Between a robot's last drive and its tool plate sits a collar; please design it. All distances are from the drive's output face, toward the tool.

The output has a Ø46 pilot, six M4 threads on Ø36, 9.5 mm deep, and a 3 mm dowel on the same circle, midway between two of them. The tool plate is Ø63 and 8 mm thick, with its back at 9 mm. Four M4 × 10 screws on Ø52 come through it and reach 6.4 mm past its back; a 3 mm dowel on Ø52 stands 4 mm out, in line with the output's. Seen from the tool, the nearest screw is 22.5° clockwise from it.

On the axis sits an M8 panel socket with an M8 × 0.5 mounting thread and a 10 mm hexagon. Its shoulder is at 3.5 mm, and its body goes back into the drive's hollow tube. Its plug comes in through a Ø16 bore in the plate; elsewhere, splashes must not get past the plate to the socket.

The wrist housing, Ø73, ends 3 mm behind the output face. Leave 1 mm to it, with a smooth face there for a rubber lip at about Ø69.

The drive peaks at 28 Nm. Volume: 400 a year.

All its working faces are round about one axis, so it is turned from 6061-T6 bar, then drilled, milled and tapped from the tool's side.

It is Ø72, just inside the wrist's Ø73, and reaches 2 mm back over the output's pilot. The end of that rim is the face the lip runs on.

The output screws pull on a 4 mm plate, with their heads sunk in Ø7.5 counterbores under the tool plate. At the peak each carries 28 / 0.018 / 6 = 259 N by friction. M4 × 12 screws then reach 8 mm into the 9.5 mm threads.

On the tool's side a Ø63 seat, 1.5 mm deep, centres the plate. Inside it a Ø46.4 step, 1 mm deeper, leaves room for a foam gasket over the screw heads. A Ø16 well takes the socket's hexagon. The four M4 threads are 7.5 mm deep, and the drilled holes stop 2 mm short of the rear rim.

Both dowel holes are slots, so the dowels set only the angle and the pilots centre.

The part in build123d (millimetres):

```python
"""Flange collar. The drive's output face is z = 0, and the tool is toward -z."""

import math
from dataclasses import dataclass
from functools import cache
from build123d import *

SEAM = 1  # gap under the tool plate, for the foam gasket
PILOT = 2
SEAL_SEAT = 1.5
COLLAR_R, COLLAR_FACE, COLLAR_PLATE, FLANGE_SEAT = 36, -10.5, 4, -9
FLANGE_D = 63
FLANGE_CIRCLE = 52
FLANGE_SCREWS_AT = 22.5
FLANGE_THREAD = 7.5
FLANGE_SEAL_R = 23.2
M4_CBORE = 7.5
SOCKET_Z = -3.5
SOCKET_WELL = 16
SOCKET_THREAD = 8
LEAD = 0.4
REGISTER_FIT = 0.02
CASE_FLANGE = 4
GLAND_H = 1.2
STATOR_SEAT = 11
END_TURN = 3.5
SHIELD_T = 7
BRAKE_H = 13
READER_H = 5
REAR_W = 4
PILLAR_H = 23
BOARD_T = 1.6
PITCH = {2.5: 0.45, 3: 0.5, 4: 0.7, 5: 0.8, 6: 1}
CLEAR = {2.5: 2.9, 3: 3.4, 4: 4.5, 5: 5.5}
HEAD = {2.5: 4.5, 3: 5.5, 4: 7, 5: 8.5}
DOWEL_D, DOWEL_L, DOWEL_SLOT = 3, 8, 0.6


@dataclass(frozen=True)
class Size:
    """A size of drive, named after its strain wave gear."""

    name: int
    ratio: int
    ring: int  # outside diameter of the circular spline
    teeth: float  # its width
    ring_circle: int
    ring_count: int
    bearing: int  # height of the output bearing
    cup: float  # length of the flexspline
    cup_d: float
    cup_circle: float  # of its eight screws
    cup_screw: int
    cup_grip: int  # their length
    count: int  # screws in the output face
    bolts: int  # screws into the housing
    stack: int
    rotor_d: int
    watts: int
    rated: int
    peak: int
    brake: float  # N m, which the gear bears at its output
    brake_watts: float
    grams: tuple  # circular spline, flexspline, wave generator, outer ring, inner ring, stator, rotor

    case_d = property(lambda g: g.ring + 4)
    bolt_circle = property(lambda g: g.ring + 10)
    flange_d = property(lambda g: g.ring + 16)
    seal_r = property(lambda g: g.flange_d / 2 + SEAL_SEAT)
    register_d = property(lambda g: g.ring - REGISTER_FIT)
    pilot_d = property(lambda g: g.ring - 4)
    out_circle = property(lambda g: g.ring - 14)
    stator_d = property(lambda g: g.ring - 6)
    pocket_d = property(lambda g: g.ring_circle - 5)
    shield_circle = property(lambda g: g.ring - 1)
    boss_d = property(lambda g: g.cup_circle + HEAD[g.cup_screw] + 1.5)
    bolts_at = property(lambda g: 180 / g.bolts)
    out_at = property(lambda g: 90 - 180 / g.count)
    shoulder = property(lambda g: g.bearing + CASE_FLANGE)
    ring_back = property(lambda g: g.bearing + g.cup)
    ring_front = property(lambda g: g.ring_back - g.teeth)
    register = property(lambda g: (g.teeth - GLAND_H) / 2)
    front_ball = property(lambda g: g.ring_back + 2)
    stator_z = property(lambda g: g.ring_back + STATOR_SEAT)
    case_end = property(lambda g: g.stator_z + g.stack + END_TURN + 1)
    brake_z = property(lambda g: g.case_end + SHIELD_T)
    brake_back = property(lambda g: g.brake_z + BRAKE_H)
    tube_end = property(lambda g: g.brake_back + READER_H + REAR_W)
    board_z = property(lambda g: g.brake_z + PILLAR_H)
    board_top = property(lambda g: g.board_z + BOARD_T)


SMALL = Size(14, 100, 50, 6, 44, 8, 14, 23.5, 36, 19.5, 3, 8, 6, 8, 9, 27, 80, 10, 28, 0.2, 2.5, (42, 18, 40, 90, 160, 85, 22))
STANDING = (Align.CENTER, Align.CENTER, Align.MIN)


def polar(r, degrees):
    return r * math.cos(math.radians(degrees)), r * math.sin(math.radians(degrees))


def circle_of(d, count, start=0.0):
    return [polar(d / 2, start + 360 * k / count) for k in range(count)]


def spots(points, z=0.0):
    return Locations(*[(x, y, z) for x, y in points])


def half_section(points):
    """A sketch to revolve about Z, from (r, z) corners; a third number rounds that corner."""
    with BuildSketch(Plane.XZ) as section:
        Polygon(*[p[:2] for p in points], align=None)
        for p in points:
            if len(p) > 2:
                fillet(section.vertices().sort_by_distance((p[0], p[1], 0))[0], p[2])
    return section.sketch


def turned(*points):
    with BuildPart() as part:
        revolve(half_section(points), Axis.Z)
    return part.part


def drilled_depth(size, depth):
    return depth + 2 * PITCH[size]


@cache
def tapped(size, depth, way=-1):
    """A blind thread from z = 0, with the drilled hole under it."""
    core, floor = (size - PITCH[size]) / 2, drilled_depth(size, depth)
    return turned((0, 0), (size / 2, 0), (size / 2, way * depth), (core, way * depth), (core, way * floor), (0, way * floor))


def drill(points, d, z0, z1, at=Location()):
    with Locations(at), spots(points, z0):
        Cylinder(d / 2, z1 - z0, align=STANDING, mode=Mode.SUBTRACT)


def tap(points, size, z, depth, way=-1, at=Location()):
    with Locations(at), spots(points, z):
        add(tapped(size, depth, way), mode=Mode.SUBTRACT)


def out_points(g):
    return circle_of(g.out_circle, g.count, g.out_at)


def dowel_point(g):
    return [polar(g.out_circle / 2, 270)]


def dowel_slot(point, depth):
    """Radial, so that the dowel only clocks the piece and the pilot alone centres it."""
    with BuildPart() as slot:
        with BuildSketch(), Locations(*point):
            SlotCenterToCenter(DOWEL_SLOT, DOWEL_D, rotation=90)
        extrude(amount=depth)
    return slot.part


FLANGE_SCREWS = circle_of(FLANGE_CIRCLE, 4, FLANGE_SCREWS_AT)
FLANGE_DOWEL = [polar(FLANGE_CIRCLE / 2, 270)]


def collar_section():
    pilot, well, seat, face = SMALL.pilot_d / 2, SOCKET_WELL / 2, FLANGE_D / 2, FLANGE_SEAT + SEAM
    outside = [(COLLAR_R - 1, COLLAR_FACE), (COLLAR_R, COLLAR_FACE + 1), (COLLAR_R, PILOT)]
    above = [(pilot + LEAD, PILOT), (pilot, PILOT - LEAD), (pilot, 0), (0, 0)]
    below = [(0, SOCKET_Z), (well, SOCKET_Z), (well, face), (FLANGE_SEAL_R, face), (FLANGE_SEAL_R, FLANGE_SEAT), (seat, FLANGE_SEAT), (seat, COLLAR_FACE + LEAD), (seat + LEAD, COLLAR_FACE)]
    return outside, above, below


with BuildPart() as collar:
    revolve(half_section(sum(collar_section(), [])), Axis.Z)
    drill(out_points(SMALL), CLEAR[4], -COLLAR_PLATE, 0)
    drill(out_points(SMALL), M4_CBORE, FLANGE_SEAT, -COLLAR_PLATE)
    add(dowel_slot(dowel_point(SMALL), FLANGE_SEAT), mode=Mode.SUBTRACT)
    tap(FLANGE_SCREWS, 4, FLANGE_SEAT, FLANGE_THREAD, way=1)
    add(Pos(0, 0, FLANGE_SEAT) * dowel_slot(FLANGE_DOWEL, DOWEL_L / 2 + 0.5), mode=Mode.SUBTRACT)
    drill([(0, 0)], SOCKET_THREAD, SOCKET_Z, 0)

result = collar.part
```
